Low on the right rear of a cleaning robot, this cover hides the end of the squeegee and must slide off sideways by hand, without tools. In mm outward from the centre line, rearward from mid-length and up from the floor, the squeegee's end reaches 229 out and, when lifted, 95 up. A steel bracket, 24 wide and centred 148 rearward, reaches 226 out with its top face at height 118.5. A sprung button, 11.8 across, stands at 184 out and 197 rearward with its tip at height 122.2, and can be pressed down. The side cover ahead ends at 116.7, the rear skirt begins at 206.3, and the rear shell's lower edge hangs at 121.6. Walls and door frames scrape the part in wet use. The order is 4,000 a year.

A part that is scraped and pulled off often should bend before it cracks, so it is PP, injection moulded with a 2.5 wall. It is a hood, open below and toward the robot, and stands 245 out at its widest, which clears the squeegee.

Its top rests on the bracket, and the shell's edge 0.6 above keeps it from lifting. Two ribs, 30 long, run down either side of the bracket with 0.35 of play each. They guide the pod straight in.

The button comes up through a 12.4 hole in the top and locks the pod. At the inner edge a ramp, 2 high over 5, runs the button down as the pod slides on, once a finger has pressed its tip below the edge. Pressing the button releases it.

The top lies at height 121, so the button stands 1.2 proud and can be felt.

CAD program (CadQuery, mm):

```python
"""Right pod."""

import math
from itertools import accumulate
import cadquery as cq

SIDES = (1, -1)  # left, right
THIN_WALL = 2.5
SEAM = 0.6
ORANGE_LOW = [(0, -200), (130, -185), (195, -120), (213, -30), (215, 30), (213, 80), (208, 117), (196, 157), (173, 193), (138, 223), (95, 245), (54, 257), (0, 263)]
SKIRT = [(0, 118), (100, 118), (170, 118), (205, 118), (231, 123), (245, 141), (236, 165), (213, 189), (190, 208), (144, 237), (85, 260), (0, 270)]
SKIRT_Z, POD_SEAM, SKIRT_BUTTON = (31, 121), 206, (184, 197)
POD_Y, POD_RAIL, POD_RAMP_X = 148, (160, 226, 24), 156  # a pod's bracket: its web, its tip and its width; where the pod meets its catch


def both(half):
    """The whole of an outline whose left half is given."""
    return [*half, *[(-x, y) for x, y in half[::-1] if x]]


def inward(half, inset):
    """A plan moved in along its normals."""
    ring, moved = [cq.Vector(x, y, 0) for x, y in both(half)], []
    for k in range(len(half)):
        back, on = ring[k] - ring[k - 1], ring[k + 1] - ring[k]
        way = (back.normalized() * on.Length + on.normalized() * back.Length).normalized()
        step = inset[k] if isinstance(inset, list) else inset
        moved.append((ring[k].x - way.y * step if half[k][0] else 0, ring[k].y + way.x * step))
    return moved


def form(rows):
    """A smooth body through rows of (plan, height)."""
    rings = [both(half) for half, _ in rows]
    middle = rings[len(rings) // 2]
    knots = [0, *accumulate(math.dist(a, b) for a, b in zip(middle, middle[1:] + middle[:1]))]
    way = cq.Vector(1, 0, 0)
    sections = [
        cq.Edge.makeSpline([cq.Vector(x, y, z) for x, y in ring + ring[:1]], tangents=[way, way], parameters=knots, scale=False)
        for ring, (_, z) in zip(rings, rows)
    ]
    return cq.Workplane(obj=cq.Solid.makeLoft([cq.Wire.assembleEdges([edge]) for edge in sections], True))


def orange_plan(inset):
    """The tail flares a little toward its foot."""
    flare = 2.5 * ((165 - SKIRT_Z[1]) / 43) ** 2
    return inward(ORANGE_LOW, [inset - flare * min(max(y - 117, 0) / 125, 1) for _, y in ORANGE_LOW])


def skirt_form(inset):
    low, top = SKIRT_Z
    body = form([(inward(SKIRT, inset - 0.6), low - 25), (inward(SKIRT, inset + 2.5), top - inset)])
    return body.faces(">Z").edges().fillet(max(3.5 - inset, 1))


def skirt_piece(zone):
    return (
        skirt_form(0)
        .intersect(zone)
        .cut(form([(orange_plan(29.5 - z / 70), z) for z in (0, 140)]))
        .cut(skirt_form(THIN_WALL))
    )


def pod_ramp():
    """Runs the pod's catch down as the pod slides on."""
    (_, y), top = SKIRT_BUTTON, SKIRT_Z[1]
    return (
        cq.Workplane("XZ", origin=(0, y + 12, 0))
        .polyline([(120, top - 4), (POD_RAMP_X + 8.75, top - 4), (POD_RAMP_X, top - 0.5), (POD_RAMP_X, top + 2), (120, top + 2)])
        .close()
        .extrude(19)
    )


def make_left_pod():
    """Slides off sideways when its button is pressed, and lays the squeegee's end bare."""
    zone = (
        cq.Workplane("YZ", origin=(120, 0, 0))
        .polyline([(100, SKIRT_Z[0]), (POD_SEAM, SKIRT_Z[0]), (POD_SEAM - 2 * SEAM, 140), (100, 140)])
        .close()
        .extrude(140)
    )
    pod = skirt_piece(zone)

    # flank the bracket
    rib = cq.Sketch().rect(30, 1.5).vertices().fillet(0.5)
    for s in SIDES:
        at = (208, POD_Y + s * (POD_RAIL[2] / 2 + 1.1), SKIRT_Z[1] - 2)
        pod = pod.union(cq.Workplane(cq.Plane(at, (1, 0, 0), (0, 0, -1))).placeSketch(rib).extrude(4.5, taper=1))

    button = cq.Workplane("XY", origin=(*SKIRT_BUTTON, 110)).circle(12.4 / 2).extrude(20)
    return pod.cut(button).cut(pod_ramp())


result = make_left_pod().mirror("YZ")
```
